This part trips the slot sensors at the end of a linear axis. Lengths run from the axis's middle, heights from its underside.

The moving carriage has a side face 44 mm from the centreline. Two M3 threads there lie 81 and 89 mm ahead of the carriage's centre, 74 mm high. The sensors stand at 519 mm (slow down), 539 mm (home) and 559 mm (limit). Their gap runs from 42.5 to 47.5 mm off the centreline, from 20 to 30 mm high, open at the top.

The stroke ends with the carriage's centre at 430 mm. The limit must switch 1 mm later and stay switched until the end buffer, touched at 460 mm, is squeezed 5 mm. The carriage runs at 255 mm/s and needs 65 mm to stop. Half the carriages face the opposite way. 160 a year.

To switch the limit with the carriage at 431 mm, the leading edge must run 128 mm ahead of its centre. The screws are only 85 mm ahead, so an arm reaches forward and down from them.

The blade is 35 mm long and trails back from that edge. It covers the limit sensor from 431 to 466 mm, past the 5 mm of buffer squeeze. A narrow tip would let the signal drop out before the buffer was reached. The same edge trips the slow-down sensor at 391 mm, 69 mm before the buffer.

Flat 1 mm stainless spring strip, laser-cut, lies against the carriage and runs through the gap with 1.5 and 2.5 mm at its sides. The tip stops 2 mm above the gap's floor. If knocked, it springs back.

With no bend, the part turns over to serve carriages that face the other way.

CAD program (build123d, mm):

```python
"""X flag. Its arm runs ahead of the carriage, and its blade trails back from the arm's tip; turned over, it serves the other end.
x runs forward from midway between the screws, 85 ahead of the carriage's centre; y is the height above the axis's underside, and z runs
outward from the carriage's side face."""

import math
from typing import NamedTuple
from build123d import *

CLEARANCE = {2.5: 2.9, 3: 3.4, 4: 4.5, 5: 5.5, 6: 6.6, 8: 9}
SIDES = (-1, 1)
X_REACH = 430
FITTING_Z, X_FLAG_X, X_SENSOR_X = 74, 85, (519, 539, 559)  # slow-down, home and limit
FLAG_T, FLAG_W, FLAG_TIP_Z = 1, 6, 22
X_FLAG_TIP = X_SENSOR_X[-1] - X_REACH - 1 - FLAG_W / 2  # trips the limit 1 past the stroke, and the slow-down 69 short of the buffer
X_FLAG_BLADE = (35, 10)  # it keeps the limit covered until the buffer is squeezed
WAYS = {"+X": (1, 0, 0), "-X": (-1, 0, 0), "+Y": (0, 1, 0), "-Y": (0, -1, 0), "+Z": (0, 0, 1), "-Z": (0, 0, -1)}
DOWN = (Align.CENTER, Align.CENTER, Align.MAX)


def point(way, level, spot):
    """A point of the face that looks this way; spot holds its other two coordinates in order."""
    at = list(spot)
    at.insert("XYZ".index(way[1]), level)
    return Vector(*at)


class Holes(NamedTuple):
    """Like holes in the face that looks one way and lies at level."""
    way: str
    level: float
    spots: list
    d: float
    depth: float
    through: bool = False
    thread: float = 0
    thread_depth: float = 0
    head: tuple = (0, 0)
    fit: bool = False
    lead_in: float = 0
    length: float = 0  # of a slot, along x

    def mouths(self, down=0):
        return [Plane(point(self.way, self.level, s), z_dir=WAYS[self.way]).location * Pos(0, 0, -down) for s in self.spots]

    def seats(self):
        return self.mouths(self.head[1])


def clearance(way, level, spots, size, depth):
    return Holes(way, level, spots, CLEARANCE[size], depth, True)


def drill(*patterns):
    """Cuts the holes from the piece in hand."""
    for h in patterns:
        with Locations(*h.mouths()):
            for d, depth in ((h.thread, h.thread_depth), h.head, (h.d, h.depth * (h.depth > h.thread_depth))):
                if depth:
                    Cylinder(d / 2, depth, align=DOWN, mode=Mode.SUBTRACT)
            if h.lead_in:
                Cone(h.d / 2, h.d / 2 + h.lead_in, h.lead_in, align=DOWN, mode=Mode.SUBTRACT)


def row(pitch, count, middle=0):
    return [middle + (k - (count - 1) / 2) * pitch for k in range(count)]


def arcs(corners):
    """For each corner (u, v, radius) of an outline: where its rounding starts, its middle, its end and its centre."""
    found = []
    for k, (u, v, *r) in enumerate(corners):
        at = Vector(u, v)
        if not (r and r[0]):
            found.append((at, at, at, None))
            continue
        back, on = ((Vector(*corners[(k + step) % len(corners)][:2]) - at).normalized() for step in SIDES)
        half, inward = math.radians(back.get_angle(on)) / 2, (back + on).normalized()
        centre = at + inward * (r[0] / math.sin(half))
        found.append((at + back * (r[0] / math.tan(half)), centre - inward * r[0], at + on * (r[0] / math.tan(half)), centre))
    return found


def outline(corners):
    """The face within an outline of straight lines and rounded corners."""
    rounds, edges = arcs(corners), []
    for (start, middle, end, centre), following in zip(rounds, rounds[1:] + rounds[:1]):
        if centre is not None:
            edges.append(Edge.make_three_point_arc(start, middle, end))
        if (following[0] - end).length > 1e-6:
            edges.append(Edge.make_line(end, following[0]))
    face = Face(Wire(edges))
    return face if face.normal_at().Z > 0 else -face


def prism(corners, axis, start, end, mode=Mode.ADD):
    """Extrudes an outline along an axis, into or out of the piece in hand."""
    plane = {"X": Plane.YZ.offset(start), "Y": Plane.XZ.offset(-start), "Z": Plane.XY.offset(start)}[axis]
    extrude(plane * outline(corners), end - start, dir=WAYS["+" + axis], mode=mode)


X_FLAG_BOLT_X = row(8, 2)
X_FLAG_EAR, X_FLAG_KNEE_Z, X_FLAG_ARM = (17, 12), 42, X_FLAG_TIP - X_FLAG_X
EAR_LOW, EAR_HIGH = (FITTING_Z + side * X_FLAG_EAR[1] / 2 for side in SIDES)
BLADE_HEEL, BLADE_TOP = X_FLAG_ARM + FLAG_W / 2 - X_FLAG_BLADE[0], FLAG_TIP_Z + X_FLAG_BLADE[1]
X_FLAG_OUTLINE = [(BLADE_HEEL, FLAG_TIP_Z, 1), (X_FLAG_ARM + FLAG_W / 2, FLAG_TIP_Z, 1),
                  (X_FLAG_ARM + FLAG_W / 2, X_FLAG_KNEE_Z + FLAG_W, 4), (X_FLAG_EAR[0] / 2, EAR_HIGH, 4), (-X_FLAG_EAR[0] / 2, EAR_HIGH, 2),
                  (-X_FLAG_EAR[0] / 2, EAR_LOW, 2), (X_FLAG_EAR[0] / 2, EAR_LOW, 4), (X_FLAG_ARM - FLAG_W / 2, X_FLAG_KNEE_Z, 4),
                  (X_FLAG_ARM - FLAG_W / 2, BLADE_TOP, 2), (BLADE_HEEL, BLADE_TOP, 1)]
X_FLAG_HOLES = clearance("+Z", FLAG_T, [(x, FITTING_Z) for x in X_FLAG_BOLT_X], 3, FLAG_T)

with BuildPart() as flag:
    prism(X_FLAG_OUTLINE, "Z", 0, FLAG_T)
    drill(X_FLAG_HOLES)

result = flag.part
```
